We need the piece that joins a robot's forearm tube to the hub that rolls it. The tube is 6061, 75 mm outside with a 5 mm wall, and is welded to your part.

The datum is the hub's face, 128 mm across. From it stand a pilot, 68 mm across and 4 high, and a 5 mm dowel, 6 high, at radius 55 and 22.5°. Eight M6 threads, 11 deep, lie on a 110 mm circle, the first at 0°. Screws can only come in from the tube's side, past the tube. Four cables run through the middle, so the tube's bore must stay open.

The joint sees up to 350 N m of bending and 96 N m of twist, both reversing. The tube must stand square to the hub, as any tilt grows over the 591 mm to the tool. Paint mist and washing water reach it. 300 a year.

Welding to a 6061 tube calls for 6061 again. The flange is turned from bar, 128 across like the hub and 13 thick.

The tube enters a socket 6 mm deep with 0.2 mm of play, which holds it for welding. Behind it the bore is 65, equal to the tube's, so the cables meet no step there. Welding pulls the flange out of true. The face, the 68 mm pilot bore and the dowel hole are therefore finished only after it, which makes the joint square whatever the weld did.

Bending loads the worst screw with 2 × 350 / (8 × 0.055) = 1,600 N, light work for an M6. Counterbores 11 across and 7.5 deep sink the heads and leave 5.5 mm under them, so an M6 × 16 uses 10.5 of the hub's 11 mm of thread. They begin 12 mm outside the tube, clear of the weld. The pilot bore is 5 deep, so the face seats before the pilot does.

Metal on metal alone doesn't seal the face: washing water could creep along it to the cables. An unbroken ring of anaerobic flange sealant is therefore laid on it, on the 17 mm between the pilot bore and the screw holes, before the flange is screwed down. The face is left unpainted and is degreased for it. The sealant fills only the hollows between the faces, which still meet metal to metal, so the joint stays square.

The part in build123d (millimetres):

```python
"""Tube flange."""

import math
from functools import cache
from typing import NamedTuple
from build123d import *

LEAD_IN = 0.5
CLEARANCE = {3: 3.4, 4: 4.5, 5: 5.5, 6: 6.6, 8: 9, 10: 11}
WRIST_ZERO_PIN = 4
HUB_D = 128
HUB_PILOT = (68, 4)
TUBE_D, TUBE_WALL, TUBE_SOCKET, TUBE_FLANGE, TUBE_BOLTS, TUBE_DOWEL = 75, 5, 6, 13, (110, 8, 6), 5
DOWN = (Align.CENTER, Align.CENTER, Align.MAX)


def polar(r, angle):
    return r * math.cos(math.radians(angle)), r * math.sin(math.radians(angle))


def circle_of(bolts, start=None):
    """Spots on a bolt circle (diameter, count, screw), half a step off the x axis unless a start is given."""
    step = 360 / bolts[1]
    return [polar(bolts[0] / 2, (step / 2 if start is None else start) + k * step) for k in range(bolts[1])]


def ahead(plane, z):
    """The plane at z along a plane's normal."""
    return plane.offset(z)


def behind(plane, z):
    """The same plane, looking back."""
    return Plane(plane.origin + plane.z_dir * z, plane.x_dir, -plane.z_dir)


class Holes(NamedTuple):
    """A hole pattern. The face looks out of the metal; kind is drill, tap, ream or bore; sink is a counterbore (d, depth) or a countersink (d,)."""
    face: Plane
    spots: list
    d: float
    depth: float
    kind: str = "drill"
    sink: tuple = ()

    def places(self, lift=0):
        return [self.face.location * Pos(x, y, lift) for x, y in self.spots]


def cleared(face, bolts, depth, start=None, sink=()):
    return Holes(face, circle_of(bolts, start), CLEARANCE[bolts[2]], depth, sink=sink)


def bored(face, d, depth, at=(0, 0)):
    return Holes(face, [at], d, depth, "bore")


def drill(holes):
    """Cuts the named hole patterns into the part being built; bores get their lead-in."""
    for h in holes.values():
        with Locations(*h.places()):
            Cylinder(h.d / 2, h.depth, align=DOWN, mode=Mode.SUBTRACT)
            if h.kind == "bore":
                Cone(h.d / 2 - LEAD_IN, h.d / 2 + LEAD_IN, 2 * LEAD_IN, align=DOWN, mode=Mode.SUBTRACT)
            if len(h.sink) == 2:
                Cylinder(h.sink[0] / 2, h.sink[1], align=DOWN, mode=Mode.SUBTRACT)
            if len(h.sink) == 1:
                Cone(0, h.sink[0] / 2, h.sink[0] / 2, align=DOWN, mode=Mode.SUBTRACT)


def wrap(circles, grow=0):
    """The face inside a band laid anticlockwise round circles (x, y, r); a negative r hollows the band."""
    rings = [(Vector(x, y), r + grow) for x, y, r in circles]
    normals = [math.atan2((b - a).Y, (b - a).X) - math.acos((r - s) / (b - a).length) for (a, r), (b, s) in zip(rings, rings[1:] + rings[:1])]
    spot = lambda k, angle: rings[k][0] + Vector(math.cos(angle), math.sin(angle)) * rings[k][1]
    edges = []
    for k, (_, r) in enumerate(rings):
        first, last = normals[k - 1], normals[k]
        sweep = (last - first) % math.tau - (math.tau if r < 0 else 0)
        edges += [Edge.make_three_point_arc(spot(k, first), spot(k, first + sweep / 2), spot(k, last)), Edge.make_line(spot(k, last), spot((k + 1) % len(rings), last))]
    return Face(Wire(edges))


class Turned(NamedTuple):
    """A stepped round piece that starts at a height; outside and inside list (diameter, up to height), cones (height of a face, diameter on it, angle to the axis: negative in the bore)."""
    start: float
    outside: list
    inside: list = ()
    cones: list = ()

    def points(self, lead=LEAD_IN):
        """The half section (r, z), anticlockwise, with a lead-in or its cone on each projecting edge."""
        def flank(steps):
            heights = [self.start] + [z for _, z in steps]
            return [Vector(d / 2, z) for (d, _), *ends in zip(steps, heights, heights[1:]) for z in ends]
        path = flank(self.outside) + flank(self.inside or [(0, self.outside[-1][1])])[::-1]
        cones, section = {(z, angle > 0): (d / 2, angle) for z, d, angle in self.cones}, []
        for k, (before, here, after) in enumerate(zip(path[-1:] + path, path, path[1:] + path[:1])):
            a, b = here - before, after - here
            cuts = [min(lead, a.length * 0.4, b.length * 0.4)] * 2
            if cone := cones.get((here.Y, k < 2 * len(self.outside))):
                cuts = [abs((here.X - cone[0]) / (math.tan(math.radians(cone[1])) if side.Y else 1)) for side in (a, b)]
            section += [here - a.normalized() * cuts[0], here + b.normalized() * cuts[1]] if cuts[0] and here.X and a.cross(b).Z > 0 else [here]
        return [(p.X, p.Y) for p in section]


def spin(points, plane=Plane.XY, mode=Mode.ADD):
    """Revolves a half section (r, z) about a plane's normal."""
    revolve(Face(Wire.make_polygon([plane.from_local_coords((r, 0, z)) for r, z in points])), Axis(plane.origin, plane.z_dir), mode=mode)


def zero_notch(face, r, depth):
    """A round-bottomed notch for a gauge pin in a rim, on its +y side; this flange has none."""
    extrude(face * wrap([(0, r, WRIST_ZERO_PIN / 2), (0, r + WRIST_ZERO_PIN, WRIST_ZERO_PIN / 2)]), -depth, mode=Mode.SUBTRACT)


def turned(shape, holes=None, notch=None):
    with BuildPart() as piece:
        spin(shape.points())
        drill(holes or {})
        if notch:
            zero_notch(*notch)
    return piece.part


level, under = (lambda z: ahead(Plane.XY, z)), (lambda z: behind(Plane.XY, z))
TUBE_DOWEL_SPOT = [polar(TUBE_BOLTS[0] / 2, 180 / TUBE_BOLTS[1])]
# The face on z = 0 stays unpainted: a ring of flange sealant lies on it between the pilot bore and the screw holes.
TUBE_FLANGE_SHAPE = Turned(0, [(HUB_D, TUBE_FLANGE)], [(TUBE_D - 2 * TUBE_WALL, TUBE_FLANGE - TUBE_SOCKET), (TUBE_D + 0.2, TUBE_FLANGE)])
TUBE_FLANGE_HOLES = {
    "pilot": bored(under(0), HUB_PILOT[0], HUB_PILOT[1] + 1),
    "screws": cleared(level(TUBE_FLANGE), TUBE_BOLTS, TUBE_FLANGE, 0, (11, 7.5)),
    "dowel": Holes(under(0), [(x, -y) for x, y in TUBE_DOWEL_SPOT], TUBE_DOWEL, 7, "ream"),
}


@cache
def make_tube_flange():
    return turned(TUBE_FLANGE_SHAPE, TUBE_FLANGE_HOLES)


result = make_tube_flange()
```
